Lids of microplates fog if the air above them is cooler than the wells. In this reader a heated plate hangs under the chamber's deck. Positions are in mm from the instrument's centre; depths are below the deck's underside.
- While wells are read, the lids sweep x -112 to 66, y -172 to 84, at a depth of 21. Parked, a lid reaches x 70 and y -184.
- A 36 W foil heater is stuck on top of the plate, whose upper face is at a depth of 8. Foam fills the first 6.
- Two lens tubes, 16 thick, come down through it. One at (-35, -32) moves, its end at depths from 10.5 to 26.5; the other, at (-11, -56), is fixed and ends at 18. Their lenses mustn't be shaded.
- A 3 mm probe at (40, -162) measures the air, not the plate.
- A stowed bolt reaches down at (92, -175), and a fibre passes at x -149.
- The plate hangs on six M3 screws with 8 mm nylon spacers, from threads in the deck at (-113, -177), (69, -177), (-100, -90), (36, -90), (69, 81) and (-113, 81).
- Stray light from above the wells must be absorbed.
- One per reader, 1,200 a year.

To keep lids clear, the warm surface has to cover them wherever they go. At 204 x 280 mm the plate reaches 8 to 16 mm past the sweep on every side, still 4 mm past a parked lid at the front, and stays 10 mm short of the stowed bolt.

Aluminium evens out the heat between the foil's tracks. The sheet is laser cut and stays flat, and black anodising takes up stray light.

It is 1.5 mm thick, so its lower face is at a depth of 9.5 mm. The moving lens tube, fully raised, still ends 1 mm lower, and the plate never shades the lens. More than 2.5 mm of thickness would put the lens inside the hole.

Both tubes have 17.5 mm holes, 0.75 mm clear all round. The air probe's hole is 8 mm, which keeps the warm metal 2.5 mm away from it.

Six 3.4 mm holes take the screws that hang the plate: four near the corners, and two at y -90 that break up the 258 mm between the end pairs.

The part in OpenSCAD (millimetres):

```openscad
// Roof plate. x and y count from the instrument's centre; z = 0 is the lower face, 9.5 below the deck's underside, and z points up.

$fn = 96;

CLEAR_3 = 3.4;
HEATED_X = [-124, 80];
HEATED_Y = [-188, 92];
HEATER_R = 3;
HEATER_T = 1.5;
ROOF_SCREWS = [[-113, -177], [69, -177], [-100, -90], [36, -90], [69, 81], [-113, 81]];
AIR_PROBE = [40, -162];
HEAD_AT = [-35, -32];
ABSORBANCE = [24, -24];
SNOUT_D = 16;

function sized(d, points) = [for (p = points) [p.x, p.y, d]];

ROOF_WAYS = concat(sized(SNOUT_D + 1.5, [HEAD_AT, HEAD_AT + ABSORBANCE]), sized(8, [AIR_PROBE]));

module roof_outline() {
    translate([HEATED_X[0], HEATED_Y[0]])
        square([HEATED_X[1] - HEATED_X[0], HEATED_Y[1] - HEATED_Y[0]]);
}

// One sheet of the incubator, from its outline, with holes [x, y, diameter].
module layer(t, holes) {
    linear_extrude(t)
        difference() {
            offset(r = HEATER_R) offset(delta = -HEATER_R) children();
            for (h = holes)
                translate([h.x, h.y]) circle(d = h.z);
        }
}

module roof_plate() {
    layer(HEATER_T, concat(ROOF_WAYS, sized(CLEAR_3, ROOF_SCREWS))) roof_outline();
}

roof_plate();
```
